This is the back of a four-armed toy quadcopter. It closes the body over the circuit board and helps the arms to carry the rotors. Heights are from its joint with the lower shell, distances from the body's centre.

The lower shell's rim is 69 mm across the waist, with arms at 45° that narrow to 16.6 mm at 78 mm out. There this part ends, and a separate cover carries on over each motor. On each arm the lower shell offers two screw tubes, with screws of 1.4 mm from below: one at 52 mm, bearing at 5 mm high, and one at 82.3 mm, bearing at 4 mm. Above the second, a 3 mm boss of the motor's cover comes down to 5 mm.

Plugs on the board stand 13.4 mm high at (±16.2, ±8.8) mm, with leads arching over them. A rotor, 107.5 mm out, may be loaded with 50 N along its axis, which makes 1.5 N·m where this part meets the cover. We build 200,000 a year.

The 1.5 N·m at the seam decides the shape. If the shell simply stopped there, the lower shell would bend alone. So two webs, on centres 3.8 mm apart and 0.8 to 0.9 mm thick, run on under each motor cover to a cup. Its 1 mm floor fills the gap between the lower shell's tube at 4 mm and the cover's boss at 5 mm, and the screw clamps all three.

The inner screw on each arm goes into a 3 mm boss, braced by a gusset because it takes the pull of the webs.

The back is a dome 22 mm high with a ridge down each arm, which clears the plugs and leaves room for their leads. The wall is 0.9 mm, thickening by 0.3 mm toward the middle of the back.

It is moulded in ABS between two plates parted at the rim. The sides lean with the draft, and the webs and cups also draw straight, so no slides are needed.

CAD program (CadQuery, mm):

```python
"""Upper shell. What on_each_arm() places is drawn from the rotor's axis, ARM out from the body's centre, with +x pointing outboard."""

import math
import cadquery as cq

ROTOR_PITCH = 152
ARM = ROTOR_PITCH / math.sqrt(2)
POD_R, POD_SET_IN = 17.5, 1.5
POD = ARM - POD_SET_IN
SEAM, SEAM_GAP = 78, 0.1
WALL = 0.9
DRAFT = 1
RIB_DRAFT = 0.6
CROWN, CROWN_R = 0.3, 22  # the wall thickens toward the middle of the back
SINK = 0.1  # a section's centre lies this share of its height past the rim, which gives the rim its draft
SKIN_ROWS = [  # along the arm, half width, height and fullness above the rim
    (0, 23.5, 22, 2, 15, 3),
    (14, 23, 21.1, 2, 14.8, 3),
    (29, 20.4, 18.5, 1.9, 13.6, 3),
    (42, 15.5, 15.8, 1.8, 11.2, 2.8),
    (57, 11.5, 13.3, 1.8, 9, 2.6),
    (69, 9.3, 11.7, 1.9, 8, 2.5),
    (SEAM, 8.3, 10.9, 2, 7.6, 2.5),
    (82, 9.1, 10.8, 2.1, 7.5, 2.5),
    (86, 11.6, 11, 2.4, 7.4, 2.6),
    (91, 14.8, 11.5, 3, 7.4, 2.8),
    (97, 16.9, 11.9, 3.6, 7.4, 3),
    (POD, POD_R, 12, 4, 7.4, 3),
]
PILOT = 1.1
CLEAR = 1.7
BOSS = 3
TUBE = 4.8
LAP_SCREW, LAP_Z, LAP_TOP = (-25.2, 0), (4, 5), 9  # this clamps the lap between the lower shell and the motor's cover, and ties the arm across its seam
LAP_WEBS, LAP_ROOT = 1.9, 65
ARM_SCREW, ARM_JOIN = (52 - ARM, 0), 5


def drafted(x0, x1, y0, y1, z0, z1, angle=DRAFT):
    """A rib along x, from z0 up or down to z1, narrowing by the draft."""
    slim = lean(z1 - z0, angle)
    points = [(y0, z0), (y1, z0), (y1 - slim, z1), (y0 + slim, z1)]
    return cq.Workplane("YZ", origin=(x0, 0, 0)).polyline(points).close().extrude(x1 - x0)


def turned(points, centre):
    """A half section of (radius, z) points revolved about an upright axis at the centre."""
    return cq.Workplane("XZ", origin=(*centre, 0)).polyline(points).close().revolve(360, (0, 0, 0), (0, 1, 0))


def lean(height, angle=DRAFT):
    return abs(height) * math.tan(math.radians(angle))


def posts(d, tip, root, centre, angle=DRAFT):
    """A boss that is d across at the tip and widens by the draft to the root."""
    return turned([(0, tip), (d / 2, tip), (d / 2 + lean(root - tip, angle), root), (0, root)], centre)


def holes(d, mouth, end, centre, lead=0.2):
    """A straight hole with a lead-in at the mouth."""
    way = math.copysign(lead, end - mouth)
    return turned([(0, mouth), (d / 2 + lead, mouth), (d / 2, mouth + way), (d / 2, end), (0, end)], centre)


def between(rows, s):
    """The sizes at s, on curves that pass through the rows and never overshoot them."""
    k = max(i for i, row in enumerate(rows[:-1]) if row[0] <= s)
    step = rows[k + 1][0] - rows[k][0]
    t = min((s - rows[k][0]) / step, 1)

    def slope(i, j):
        if i in (0, len(rows) - 1):
            return 0
        p, q = ((b[j] - a[j]) / (b[0] - a[0]) for a, b in (rows[i - 1:i + 1], rows[i:i + 2]))
        return 2 * p * q / (p + q) if p * q > 0 else 0

    return [rows[k][j] + (rows[k + 1][j] - rows[k][j]) * t * t * (3 - 2 * t) + step * t * (1 - t) * ((1 - t) * slope(k, j) - t * slope(k + 1, j)) for j in range(1, len(rows[0]))]


def skin_height(u, v, side):
    """Height of the upper (1) or lower (-1) skin, u along one pair of arms and v along the other; the arms blend at the waist."""
    s = (u**4 + v**4) ** 0.25 + 1e-9
    half, *sizes = between(SKIN_ROWS, s)
    high, full = sizes[:2] if side > 0 else sizes[2:]
    return side * high * (math.sqrt(max(SINK**2 + (1 + 2 * SINK) * (1 - abs(u * v / s / half) ** full), 0)) - SINK)


def rim_point(station):
    """Where the section at that station meets the rim. Sections fan from the waist round to square across the neck."""
    sweep = math.cos(math.pi / 2 * min(station / SEAM, 1)) ** 2
    inside, outside = 0, 30
    for _ in range(40):
        v = (inside + outside) / 2
        inside, outside = (v, outside) if skin_height(station + sweep * v, v, 1) > 0 else (inside, v)
    return cq.Vector(station + sweep * v, v, 0)


def skin_section(station, side, inset):
    """The curve from the arm's ridge down to the rim, inset below the skin, closed along the rim's plane and up the middle of the arm."""
    ridge, steps, last = cq.Vector(station, 0, 0), 10, math.acos(SINK)
    across = rim_point(station) - ridge

    def point(k):
        u, v, _ = (ridge + across * (math.sin(last * k / steps) / math.sin(last))).toTuple()
        fall = [(skin_height(u - a, v - b, side) - skin_height(u + a, v + b, side)) / 2e-4 for a, b in ((1e-4, 0), (0, 1e-4))]
        more = CROWN * math.cos(math.pi / 2 * min(math.hypot(u, v) / CROWN_R, 1) ** 2) ** 2 if inset and side > 0 else 0
        place = cq.Vector(u, v, skin_height(u, v, side)) - cq.Vector(*fall, 1).normalized() * (side * (inset + more))
        return cq.Vector(POD if station == POD else place.x, place.y, place.z)

    points = [point(k) for k in range(steps + 1)]
    ways = [(point(k + 0.01) - point(k - 0.01)) * 50 for k in (0, steps)]
    points[-1] = points[-1] - ways[1] * (points[-1].z / ways[1].z)
    foot = cq.Vector(points[0].x, 0, 0)
    return cq.Wire.assembleEdges([
        cq.Edge.makeSpline(points, tangents=ways, parameters=list(range(steps + 1)), scale=False),
        cq.Edge.makeLine(points[-1], foot),
        cq.Edge.makeLine(foot, points[0]),
    ])


def skin(side, inset=0.0):
    """Half of the body as one solid, arms along x and y: a lofted flank with a flat end in the pod, and its mirror image, four times."""
    sections = [skin_section(POD * (k / 36), side, inset) for k in range(37)]
    loft = cq.Solid.makeLoft(sections).Faces()
    flank = max(loft, key=lambda face: face.Area())
    pod_end = max(loft, key=lambda face: face.Center().x)
    arm = [flank, flank.mirror("XZ"), pod_end, pod_end.mirror("XZ")]
    faces = [face.rotate((0, 0, 0), (0, 0, 1), 90 * k) for k in range(4) for face in arm]
    rim = [edge for edge in cq.Shell.makeShell(faces).Edges() if abs(edge.positionAt(0.5).z) < 1e-3 and edge.Length() > 1]
    base = cq.Face.makeFromWires(cq.Wire.assembleEdges(rim))
    return cq.Workplane(obj=cq.Solid.makeSolid(cq.Shell.makeShell([*faces, base])).fix())


def on_each_arm(part):
    return cq.Workplane("XY").polarArray(ARM, 45, 360, 4).eachpoint(lambda at: part.val().moved(at))


def lap():
    """Two webs reach from the upper shell under the pod cover, and end in a cup for the cover's boss."""
    seam, x, low = SEAM - SEAM_GAP / 2 - ARM, LAP_SCREW[0], LAP_Z[0]
    root, edge = (skin_height(station, LAP_WEBS, 1) - WALL / 2 for station in (LAP_ROOT, SEAM))
    webs = drafted(-50, 0, LAP_WEBS - 0.5, LAP_WEBS + 0.5, 12, 0, RIB_DRAFT).union(
        drafted(-50, 0, -LAP_WEBS - 0.5, -LAP_WEBS + 0.5, 12, 0, RIB_DRAFT)
    )
    return (
        cq.Workplane("XZ")
        .polyline([(x, low + 0.2), (seam - 1, low + 0.2), (LAP_ROOT - ARM, root - 1.2), (LAP_ROOT - ARM, root), (seam, edge), (seam, LAP_TOP), (x, LAP_TOP)])
        .close()
        .extrude(3, both=True)
        .intersect(webs)
        .union(posts(TUBE + 0.2, low, LAP_TOP, LAP_SCREW))
        .cut(turned([(0, low), (CLEAR / 2, low), (CLEAR / 2, LAP_Z[1]), (BOSS / 2 + 0.1, LAP_Z[1]), (BOSS / 2 + 0.17, LAP_TOP - 0.3), (BOSS / 2 + 0.4, LAP_TOP), (0, LAP_TOP)], LAP_SCREW))
    )


end, x = SEAM - SEAM_GAP / 2, ARM_SCREW[0]
gusset = (  # braces the boss, which takes the pull of the lap
    cq.Workplane("XZ")
    .polyline([(x, ARM_JOIN + 1), (x + 8, 13), (x + 8, 20), (x, 20)])
    .close()
    .extrude(1, both=True)
    .intersect(drafted(x, x + 9, -0.6, 0.6, 20, ARM_JOIN, RIB_DRAFT))
)
room = (
    skin(1, WALL)
    .rotate((0, 0, 0), (0, 0, 1), 45)
    .cut(on_each_arm(posts(BOSS, ARM_JOIN, 20, ARM_SCREW)))
    .cut(on_each_arm(gusset))
)
shell = (
    skin(1)
    .rotate((0, 0, 0), (0, 0, 1), 45)
    .intersect(cq.Workplane("XY").box(2 * end, 2 * end, 60).rotate((0, 0, 0), (0, 0, 1), 45))
    .cut(room)
    .union(on_each_arm(lap()))
    .cut(on_each_arm(holes(PILOT, ARM_JOIN, skin_height(ARM + x, 0, 1) - WALL - 0.1, ARM_SCREW)))
)

result = shell
```
